In a breaker's plug-on contact cluster, a row of eight copper fingers stands between two stainless side plates. A pin through the row must keep the fingers in the cage when the breaker is drawn off its terminals, and must help to hold the plates apart. Each cluster has two such pins, each breaker six clusters: 24,000 pins a year.

Taken from the cluster's middle, the plates' inner faces have to stay 33.1 mm to each side, because a 66 mm wide copper bar lies between them. The plates are 2 mm thick with 3.1 mm holes. The fingers fill 64.7 mm of the space. Their holes are 4.5 mm, and each finger needs about 0.2 mm of play every way, to settle on its contacts.

While the breaker is connected the pin is unloaded. Drawn off, the sprung fingers drop onto it with an estimated 0.2 kN, spread over the row. The cage is never taken apart. Dry, indoors.

The pin has to space two plates and lock them for good, so it is a shouldered rivet. At 24,000 a year it is cut from C10C wire and both ends are extruded in a header, without waste. This soft steel also lets the ends be spun over. Zinc protects it.

The body is 4 mm thick. In the fingers' 4.5 mm holes that leaves 0.25 mm all round, so the fingers settle on their contacts and not on the pin. It is 66.2 mm long between its shoulders: the plates stand 0.1 mm off the copper bar on each side.

Spigots of 3 mm pass through the plates' 3.1 mm holes, and the 0.5 mm step at each shoulder stops the plate. Outside, each end is spun into a head 4.5 mm across and 1.2 mm high. No nut or clip can work loose next to live contacts.

The model, in CadQuery:

```python
"""Cluster pin."""

import cadquery as cq

CONDUCTOR_WIDE = 66
CLUSTER_PLATE_T = 2
CLUSTER_PLATE_X = CONDUCTOR_WIDE / 2 + 0.1
CLUSTER_PIN = (4, 3)
RIVET_HEAD = 1.2


def turned(*steps, start=0):
    """Revolves (diameter, length) steps about z, from start upward."""
    z, profile = start, []
    for d, long in steps:
        profile += [(d / 2, z), (d / 2, z + long)]
        z += long
    return cq.Workplane("XZ").polyline([(0, start), *profile, (0, z)]).close().revolve(360, (0, 0), (0, 1))


def cage_pin(d, spigot_d, closed):
    """Its shoulders space the cluster's plates, and both ends are spun over outside them."""
    end = [(spigot_d, CLUSTER_PLATE_T), (1.5 * spigot_d, RIVET_HEAD)] if closed else [(spigot_d, CLUSTER_PLATE_T + 1.5**2 * RIVET_HEAD)]
    return turned(*end[::-1], (d, 2 * CLUSTER_PLATE_X), *end, start=-CLUSTER_PLATE_X - sum(long for _, long in end))


closed = True

result = cage_pin(*CLUSTER_PIN, closed)
```
